A 6 kg battery, 160 x 96 mm at its foot with upright corners rounded to 8 mm, is dropped by hand into a bay under a drone's frame plate, and a hanger on each side must carry the bay's floor and guide the pack; 8,000 a year, outdoors. Taking the middle of the pack's foot as origin, x sideways and y fore and aft, the frame's underside is 189 mm up and the floor plate's upper face is at zero; both have M4 holes at x 99, y ±36 for each hanger. Allow 0.5 mm of play round the pack and 200 N per hanger in a hard landing.

I bend the hanger from 2 mm 5052 sheet, which folds tightly without cracking, and anodise it. Laser and brake suit 8,000 a year without a press tool.

It is a channel 88 mm long that opens outward. Its web stands 80.5 mm from the centre, so its smooth back guides the pack's side, and the two flanges reach out to 108 mm to meet the holes at 99. That offset costs bending: 200 N × 17.5 mm = 3.5 N m over 88 x 2 mm is about 60 MPa, a third of yield.

Two lips fold inward at y ±48.5 and cover the outer 16 mm of the pack's front and back, 8 mm of it flat and the rest rounded corner, so one part guides it both ways. They also stiffen the web beside its 54 x 130 mm lightening window. Their top corners are cut back 11 mm over 24 mm as a lead-in. The lips stop 8 mm short of the hanger's top and bottom, to leave room for the bends.

The part in build123d (millimetres):

```python
"""Battery hanger. A channel that opens outward; two lips, tapered at the top, guide the pack fore and aft. x and y count from the middle of the battery's foot, but z from 47.5 below it."""

from build123d import *

CLEAR_M4 = 4.5
ARM_Z = 265
CLAMP_H = 26
PLATE_T = 2.5
LOWER_Z = ARM_Z - CLAMP_H
BELLY_Z = LOWER_Z - PLATE_T
BATTERY_PLAY = 0.5
BATTERY = (160, 96, 310)
BATTERY_Y = 174
BATTERY_Z = 47.5
HANGER_T = 2
CRADLE_L = 88
CRADLE_FLANGE = 108
CRADLE_INSIDE, CRADLE_LIP_Y = BATTERY[0] / 2 + BATTERY_PLAY, BATTERY[1] / 2 + BATTERY_PLAY
LIP_X, LIP_END, LIP_LEAD, HANGER_WINDOW = 64, 8, (11, 24), (54, 130, 10)
SOCKET_X = 99
SOCKET_SCREWS = 72
CRADLE_BOLTS = [(SOCKET_X, BATTERY_Y + side * SOCKET_SCREWS / 2) for side in (-1, 1)]
LOW = (Align.CENTER, Align.CENTER, Align.MIN)


def outline(points, radius=0):
    """A flat face through points (x, y) or (x, y, corner radius)."""
    if sum(a[0] * b[1] - a[1] * b[0] for a, b in zip(points, [*points[1:], points[0]])) < 0:
        points = points[::-1]
    with BuildSketch() as flat:
        Polygon(*(p[:2] for p in points), align=None)
        for x, y, *own in points:
            if corner := own[0] if own else radius:
                fillet(flat.vertices().sort_by_distance((x, y, 0))[0], corner)
    return flat.sketch


t, inside, floor, lip = HANGER_T, CRADLE_INSIDE, BATTERY_Z, CRADLE_LIP_Y
section = [(CRADLE_FLANGE, floor, 0), (inside, floor, 2 * t), (inside, BELLY_Z, 2 * t), (CRADLE_FLANGE, BELLY_Z, 0),
           (CRADLE_FLANGE, BELLY_Z - t, 0), (inside + t, BELLY_Z - t, t), (inside + t, floor + t, t), (CRADLE_FLANGE, floor + t, 0)]
rear = [(inside + t, lip + t, 2 * t), (LIP_X, lip + t, 0), (LIP_X, lip, 0), (inside, lip, t)]
top = BELLY_Z - LIP_END
with BuildPart() as hanger:
    extrude(Plane.XY.offset(floor + LIP_END) * outline([*rear, *((x, -y, r) for x, y, r in reversed(rear))]), top - floor - LIP_END)
    extrude(Plane.XZ * outline([(LIP_X, top - LIP_LEAD[1]), (LIP_X + LIP_LEAD[0], top), (LIP_X, top)]), lip + t, both=True, mode=Mode.SUBTRACT)
    extrude(Plane.XZ * outline(section), CRADLE_L / 2, both=True)
    with BuildSketch(Plane.YZ.offset(inside)):
        with Locations((0, (floor + BELLY_Z) / 2)):
            RectangleRounded(*HANGER_WINDOW)
    extrude(amount=t, mode=Mode.SUBTRACT)
    with Locations(*((x, y - BATTERY_Y) for x, y in CRADLE_BOLTS)):
        Cylinder(CLEAR_M4 / 2, BELLY_Z, align=LOW, mode=Mode.SUBTRACT)

result = hanger.part
```
